- Holds a filled pouch cell, up to 180 x 110 x 10 and 0.6 kg, on a 30° slope while its upper edge is sealed.
- Datum: the seal line; x across, y down the slope.
- Two brackets support it from below. Their tops are 18 square, from y 21 to 39, with M4 threads at x ±64, y 31.
- The hot bar's front is at y 10. The gap to it must adjust from 7 down to 2.
- A cell stop slides on the tray, its face going down to y 128. Its cheeks are 195.15 apart and end 31 below that face. Clamp nuts at x ±86, 8 below the face, have tongues 6.3 wide and 12 long that run through the tray.
- A 1 mm insulating sheet is glued on top; no screw may touch the cell.
- At the lowest setting, the chamber's floor meets the underside at y 164.
- Electrolyte may spill. 200 a year.

The stop's travel sets the outline. With its face at y 128, the cheeks end at y 159. The tray starts at y 17 and is 142 long, so they stay guided to the last millimetre and the floor stays clear.

- **Width 195:** the cheeks have 0.15 of play in all, which keeps the stop square to the seal.
- **Stop slots:** 6.5 wide for the 6.3 tongues and 119 long, which gives 119 - 12 = 107 of travel.
- **Bracket slots:** 4.5 wide, with 5 of travel for an M4 screw, to close the gap from 7 to 2.
- **Thickness 7:** the bracket screws' heads sink 3 into the top, with 4 left under them, so they lie below the cell.

Strength is ample. With the cell's whole weight at the stop, 6 N x 89 mm on a section of 182 x 7² / 6 = 1,490 mm³ makes 0.4 MPa.

Aluminium plate, milled and anodised, weighs about 0.5 kg; steel would weigh 1.4.

The part in OpenSCAD (millimetres):

```openscad
// Tray, from the middle of its upper edge, the underside at z = 0.
// Here y runs up the slope; the brief's y runs down it from the seal line, 17 above this edge at the widest gap.

$fn = 96;

clear_4 = 4.5;  // ISO 273, M4
tray_w = 195;
tray_l = 142;
tray_t = 7;
tray_r = 2;
slot_x = 86;
slot_w = 6.5;
slot_l = 119;
slot_y = -65.5;
tray_screw_x = 64;
tray_screw_y = -14;
tray_shift = 5;
tray_sink = 3;
tray_sink_w = 9.6;
sides = [-1, 1];
eps = 0.01;

// Slot along y, centred, with its length between the centres of its ends
module slot(centers, width) {
    hull()
        for (s = sides)
            translate([0, s * centers / 2])
                circle(d = width);
}

module tray_screw_slots(width) {
    for (s = sides)
        translate([s * tray_screw_x, tray_screw_y - tray_shift / 2])
            slot(tray_shift, width);
}

module tray_outline(screw_slot) {
    difference() {
        translate([-tray_w / 2, -tray_l])
            offset(r = tray_r)
                offset(delta = -tray_r)
                    square([tray_w, tray_l]);
        for (s = sides)
            translate([s * slot_x, slot_y])
                slot(slot_l - slot_w, slot_w);
        tray_screw_slots(screw_slot);
    }
}

difference() {
    linear_extrude(tray_t)
        tray_outline(clear_4);
    translate([0, 0, tray_t - tray_sink])
        linear_extrude(tray_sink + eps)
            tray_screw_slots(tray_sink_w);
}
```
